A spring strut hangs by its fork from a post beside the knee of an exoskeleton. Something has to keep the fork from working off the post's free end.

- The post is 10 mm in diameter, with an M5 thread in its end.
- The fork's cheek is flat, 24 mm across and round about the post. It lies 0.2 mm below the post's end, and that play must remain so that the strut can swing.
- The strut's 1.2 kN goes into the post. This part sees only light side thrust.
- It faces the wearer's calf: no sharp edge, and nothing may stand out beyond 6 mm from the post's end.
- It comes off whenever the strut is serviced; 80 a year.

The part seats on the post, not on the fork, so tightening the screw can't take away the 0.2 mm of play. It only has to overlap the cheek: at 20 mm diameter it reaches 5 mm past the post all round and stays inside the cheek's 24 mm.

A countersunk M5 keeps the calf side flush. Its head needs an 11.2 mm countersink, which is 2.85 mm deep. A thickness of 4 mm leaves 1.15 mm of straight 5.5 mm hole under it and keeps within the 6 mm allowed.

Side thrust is light, so 6061 bar is enough. The washer is turned, with a 1 mm chamfer on the rim toward the leg.

The part in FreeCAD (millimetres):

```python
"""Post washer."""

import FreeCAD as App
import Part
from FreeCAD import Vector

CLEAR = {5: 5.5}


def broken(profile):
    """A turned profile of (diameter, z) corners; a third number chamfers that corner."""
    out = []
    for k, (d, z, *edge) in enumerate(profile):
        corner = Vector(d / 2, 0, z)
        if not edge:
            out.append(corner)
            continue
        for other in (profile[k - 1], profile[(k + 1) % len(profile)]):
            direction = Vector(other[0] / 2, 0, other[1]) - corner
            direction.normalize()
            out.append(corner + direction * edge[0])
    return out


class Turned:
    """Outside and bore of a turned blank, both from low Z to high Z."""

    def __init__(self, outside, inside=()):
        self.outside = outside
        self.inside = inside

    def outline(self):
        inside = self.inside or ((0, self.outside[0][1]), (0, self.outside[-1][1]))
        return broken([*self.outside, *inside[::-1]])

    def part(self):
        points = self.outline()
        blank = Part.Face(Part.makePolygon(points + points[:1]))
        return blank.revolve(Vector(0, 0, 0), Vector(0, 0, 1), 360)


POST_WASHER = Turned(((20, 0), (20, 4, 1)), ((CLEAR[5], 0), (CLEAR[5], 4 - (11.2 - CLEAR[5]) / 2), (11.2, 4)))

result = POST_WASHER.part()
Part.show(result)
```
